Our spindle motor loses about 1 kW, and this sleeve passes it from stator to water. Heights run from the housing's inner shoulder. The housing bore is 91 mm up to 8 and 92 from 9.5 on; the sleeve goes in from the rear. Water-glycol, 2 l/min at up to 5 bar, enters on −y at 14 to 20 and leaves on +y at 92 to 98. Keep it from winding and bearings. The steel stator core, 84.09 across, is shrunk in from 24 to 94; winding heads, 76 across, reach 114. A bearing carrier stands at 128, with three M4 screws, 38 out at 10, 130 and 250°. Six springs, 5 across on a 24.3 radius, push a bearing sleeve at 129 and must be 10 long; a 2 mm pin at (24.3, 0) stops it turning. Motor leads leave at (−37.5, 0), and the shaft there is 33.5 across. 300 a year.

Heat has to cross this wall, so it is 6061-T6, which conducts well, and only 2 mm thick between core and water. Seven grooves, 10 wide and 2 deep, ring the outside. Flats on the ribs between them, on alternate sides, make the water go half round each groove before it climbs. It splits both ways, so it runs at 33,300 mm³/s / 40 mm² = 0.8 m/s.

The shrunk core swells the ribs by about 0.08 mm. They are turned to 91.85 and so still slide into the 92 bore. An O-ring at each end shuts the water in. The front one sits on a nose of 90.9, where it stands 91.8 across and passes the outlet's edges untouched.

A step to 81 mm stops the core at 94. The rear flange is 11 thick: spring pockets 9 deep leave 2 mm of floor. It also holds the pin and the M4 threads, and has an 18 mm opening for the leads.

The sleeve is turned, its flats and holes are milled, and it is anodised against the coolant.

The model, in CadQuery:

```python
"""Cooling jacket."""

from math import cos, radians, sin, tan
import cadquery as cq


def polar(r, angle):
    return r * cos(radians(angle)), r * sin(radians(angle))


def circle_of(r, count, start=0):
    return [polar(r, start + 360 * i / count) for i in range(count)]


BIG_SEAL_DEPTH = 1.6
BIG_SEAL_WIDTH = 2.7
PLAY = 0.1
MOTOR_ROOM_Z = 58
CORE_Z = 82
CORE_H = 70
STATOR_D = 84
JACKET_D, JACKET_H, JACKET_STEP_D, JACKET_MOUTH, JACKET_FLANGE = 92, 128, 81, 40, 11
RIB_D, RIBS_END = 91.85, 110  # the stator swells the ribs by 0.08; the jacket then still slides into the housing
CHANNELS, CHANNEL_W, CHANNEL_DEPTH, CHANNEL_PITCH, CHANNEL_START = 7, 10, 2, 13, 12
CHANNEL_HS = [CHANNEL_START + i * CHANNEL_PITCH for i in range(CHANNELS)]
JACKET_NOSE_D, JACKET_NOSE_H = 91, 10  # stepped, so that the front O-ring passes the coolant outlet untouched
JACKET_SEALS = [(JACKET_NOSE_D, 4), (JACKET_D, 105)]
CARRIER_SCREWS = circle_of(38, 3, 10)
PRELOAD_R = 24.3
PRELOAD_D = 5
PRELOAD_POCKET = 9
PRELOAD_SPRINGS = circle_of(PRELOAD_R, 6, 30)
GUIDE_PIN = (PRELOAD_R, 0)
GUIDE_PIN_D = 2
GUIDE_PIN_DEPTH = 7
LEAD_POCKET = (-33.5, 0)
LEAD_POCKET_D = 18


def section(outside, inside):
    """Half section of a round piece from its outside and inside, each as (diameter, height), rising."""
    return cq.Workplane("XZ").polyline([(d / 2, z) for d, z in [*outside, *reversed(inside)]]).close()


def outer(d, z0, z1, c=0.3):
    """A plain diameter with both ends chamfered."""
    return [(d - 2 * c, z0), (d, z0 + c), (d, z1 - c), (d - 2 * c, z1)]


def groove(d0, d1, z, width):
    return cq.Workplane("XY", origin=(0, 0, z)).circle(d1 / 2).circle(d0 / 2).extrude(width)


def point(d):
    """Length of a 140 degree drill point."""
    return d / 2 * tan(radians(20))


JACKET_OUT = [*outer(JACKET_NOSE_D - PLAY, 0, JACKET_H, 0.8)[:2], (JACKET_NOSE_D - PLAY, JACKET_NOSE_H - 1), (RIB_D, JACKET_NOSE_H - 0.3),
              (RIB_D, RIBS_END), *outer(JACKET_D - PLAY / 2, RIBS_END, JACKET_H, 0.8)[1:]]
JACKET_IN = [(STATOR_D + 1, 0), (STATOR_D, 1), (STATOR_D, CORE_Z + CORE_H - MOTOR_ROOM_Z), (JACKET_STEP_D, CORE_Z + CORE_H - MOTOR_ROOM_Z),
             (JACKET_STEP_D, JACKET_H - JACKET_FLANGE), (JACKET_MOUTH, JACKET_H - JACKET_FLANGE), (JACKET_MOUTH, JACKET_H)]
CHANNEL_D = JACKET_D - 2 * CHANNEL_DEPTH

part = section(JACKET_OUT, JACKET_IN).revolve(360, (0, 0), (0, 1))
for h in CHANNEL_HS:
    part = part.cut(groove(CHANNEL_D, JACKET_D + 1, h, CHANNEL_W))
for d, h in JACKET_SEALS:
    part = part.cut(groove(d - 2 * BIG_SEAL_DEPTH, d + 1, h, BIG_SEAL_WIDTH))

# Flats on alternate sides lead the coolant from channel to channel.
for i, h in enumerate(CHANNEL_HS[:-1]):
    y = (-1) ** i * (CHANNEL_D / 2 + CHANNEL_DEPTH + 0.1)
    part = part.cut(
        cq.Workplane("XY", origin=(0, y, h + CHANNEL_W))
        .box(JACKET_D, 2 * CHANNEL_DEPTH, CHANNEL_PITCH - CHANNEL_W, centered=(True, True, False))
    )

part = (
    part.copyWorkplane(cq.Workplane("XY", origin=(0, 0, JACKET_H)))
    .pushPoints([LEAD_POCKET]).hole(LEAD_POCKET_D, JACKET_FLANGE + 0.5)
    .pushPoints(PRELOAD_SPRINGS).hole(PRELOAD_D + 0.5, PRELOAD_POCKET)
    .pushPoints([GUIDE_PIN]).hole(GUIDE_PIN_D, GUIDE_PIN_DEPTH)
    .pushPoints([GUIDE_PIN]).hole(GUIDE_PIN_D - 0.2, GUIDE_PIN_DEPTH + 2)
    .pushPoints(CARRIER_SCREWS).hole(4, JACKET_FLANGE)
)
drill_point = cq.Solid.makeCone(
    (GUIDE_PIN_D - 0.2) / 2, 0, point(GUIDE_PIN_D - 0.2),
    cq.Vector(*GUIDE_PIN, JACKET_H - GUIDE_PIN_DEPTH - 2), cq.Vector(0, 0, -1),
)

result = part.cut(cq.Workplane(obj=drill_point))
```
